The player's right forefinger presses this button on the front edge of a toy controller. Sizes in mm; the datum is the middle of the switch's front face, with y pointing out toward the finger, x to the right and z up.

- Switch: plunger 3.3 diameter on the datum axis, tip at y 4, travel 0.25, 1.6 N. It returns the button.
- Opening in the case: 17.8 wide, 7.8 high, corner radius 2.6, centred at x 1, z 0.8.
- Case front: at y 9 over the opening's left half, falling back to about 6.4 at its right end. The button should stand proud all along.
- Stop: a rib directly above the opening, 12 wide about x -1, its rear face at y 2. The button must not come out past it.
- Assembly: the button goes on the switch first, then both enter the case's upper half from below.

Yearly need: 100,000.

With only 0.25 mm of travel, the button has to sit firmly on its plunger and touch nothing else. It is an ABS moulding, 17.4 x 7.4 mm, which leaves 0.2 mm all round in the opening.

A hexagonal socket, 3.22 mm across flats and 2.5 mm deep, grips the plunger. Flats bend more easily than a full bore would, so the fit forgives small differences between switches.

The front follows the case's curve and stands roughly 1.8 mm proud, with edges rounded to 0.9 mm. Behind it the body is hollow with 1.1 mm walls, to avoid sink marks, and a web across the middle carries the socket. If that web ran up into the top wall, it would be solid above the socket, 5.3 mm wide and about 3 mm thick with the wall, and likely to leave sink marks on the top and front. So a gap is cored through it right under the top wall, as deep as the rest of the hollow: 0.7 mm high at the back and, with its draft, 0.5 mm at the front. About 0.8 mm remains over the socket. That relieves the top but not the front, so the bore behind the socket runs on to about 1.2 mm from the surface; a bore 0.6 mm shorter would leave 1.8 mm there. The web's sides still meet the front some 1.5 mm thick, so a faint mark may remain there; look for it on the first shots, and texture the front if it shows.

An ear 8 mm wide stands 1.2 mm above the body at its back. It lies 0.4 mm behind the rib, so it doesn't preload the switch but keeps the button in if someone pulls at it.

The model, in build123d:

```python
"""Right shoulder button. Its origin, the middle of its back, lies at x 1, y 0.5, z 0.8 from the brief's datum."""

import math
from build123d import *

CRUSH = 0.08  # interference of a plunger on the flats of its hexagonal socket
LEAD_IN = 0.3
FLANGE_PLAY = 0.4  # between the button's ear and the case's rib, so that the switch is not held down
PLUNGER_D = 3.3  # the stem tapers from 3.5 and is drawn at its size near the tip
SHOULDER_X = 29.3
SHOULDER_Z = 26.1
SHOULDER_WIDTH = 17.4
SHOULDER_HEIGHT = 7.4
SHOULDER_R = 2.4
SHOULDER_BACK = 19.3
GUIDE_Y = 20.8
SIDE_SWITCH_Y = 18.8
SIDE_SWITCH_X = 28.3
SIDE_PLUNGER = 4
SHOULDER_FACE = [(-10, 10.3), (0, 10.1), (5.5, 9.1), (10, 6.8)]  # its curve in plan, from the middle of its back
WEB_GAP = 0.7  # between the top wall and the web that carries the socket, against sink marks; its draft narrows it toward the front
TX_TOP = 21.3
SIDE_SWITCH_Z = TX_TOP + 4


def tan(angle):
    return math.tan(math.radians(angle))


def pillar(d, z0, z1, draft=0.0):
    """A round post of diameter d at z0 that narrows by the draft toward z1."""
    at = Plane((0, 0, z0), z_dir=(0, 0, z1 - z0))
    height = abs(z1 - z0)
    return Solid.make_cone(d / 2, d / 2 - height * tan(draft), height, at) if draft else Solid.make_cylinder(d / 2, height, at)


def socket(d, z0, z1, crush=CRUSH, lead=LEAD_IN):
    """A hexagonal socket whose flats grip a round peg of diameter d that enters at z0 through a lead-in."""
    at = Plane((0, 0, z0), x_dir=(1, 0, 0), z_dir=(0, 0, z1 - z0))
    with BuildPart() as part:
        with BuildSketch(at):
            RegularPolygon((d - crush) / 2 + lead / 2, 6, major_radius=False, rotation=30)
        extrude(amount=lead, taper=math.degrees(math.atan(0.5)))
        with BuildSketch(at):
            RegularPolygon((d - crush) / 2, 6, major_radius=False, rotation=30)
        extrude(amount=abs(z1 - z0))
    return part.part


def block(width, length, z0, z1, r=0.0, draft=1.0):
    """A block of width x length at z0, with corners of radius r, that narrows by the draft toward z1."""
    if draft < 0:
        more = abs(z1 - z0) * tan(-draft)
        return block(width + 2 * more, length + 2 * more, z1, z0, r, -draft)
    at = Plane((0, 0, z0), x_dir=(1, 0, 0), z_dir=(0, 0, z1 - z0))
    with BuildPart() as part:
        with BuildSketch(at):
            Rectangle(width, length)
        extrude(amount=abs(z1 - z0), taper=draft)
        if r:
            fillet(part.edges().filter_by(lambda e: abs((e % 0).Z) > 0.9), r)
    return part.part


def shoulder_body(inset, side):
    """The shoulder button as a solid. Origin in the middle of its back; it points to +Y."""
    curve = [(side * x, y - inset) for x, y in SHOULDER_FACE]
    with BuildPart() as part:
        add(block(SHOULDER_WIDTH - 2 * inset, SHOULDER_HEIGHT - 2 * inset, 0, 12, SHOULDER_R - inset, 0.7), rotation=(-90, 0, 0))
        with BuildSketch(Plane.XY.offset(-SHOULDER_HEIGHT)):
            with BuildLine():
                Spline(curve)
                Polyline(curve[-1], (curve[-1][0], -1), (curve[0][0], -1), curve[0])
            make_face()
        extrude(amount=2 * SHOULDER_HEIGHT, dir=(0, 0, 1), mode=Mode.INTERSECT)
        if not inset:
            fillet(part.faces().filter_by(GeomType.EXTRUSION).edges(), 0.9)
    return part.part


side = 1

seat = SIDE_SWITCH_Y + SIDE_PLUNGER - SHOULDER_BACK
at = Location((side * (SIDE_SWITCH_X - SHOULDER_X), 0, SIDE_SWITCH_Z - SHOULDER_Z), (-90, 0, 0))
web_top = SHOULDER_HEIGHT / 2 - 1.1 - WEB_GAP
with BuildPart() as room:
    add(shoulder_body(1.1, side))
    with Locations(Location((at.position.X, 0, web_top - SHOULDER_HEIGHT), (-90, 0, 0))):  # the web for the socket, clear of the top wall
        add(block(PLUNGER_D + 2, 2 * SHOULDER_HEIGHT, 1, 12, draft=-0.7), mode=Mode.SUBTRACT)
with BuildPart() as part:
    add(shoulder_body(0, side))
    with Locations((-2 * side, 0, SHOULDER_HEIGHT / 2)):  # the ear that keeps it in
        Box(8, GUIDE_Y - SHOULDER_BACK - FLANGE_PLAY, 2.4, align=(Align.CENTER, Align.MIN, Align.CENTER))
    add(room.part, mode=Mode.SUBTRACT)
    with Locations(at):
        add(socket(PLUNGER_D, 1, seat), mode=Mode.SUBTRACT)
        add(pillar(PLUNGER_D - 0.6, seat, 9, 1), mode=Mode.SUBTRACT)  # leaves the front about as thick as the other walls

result = part.part
```
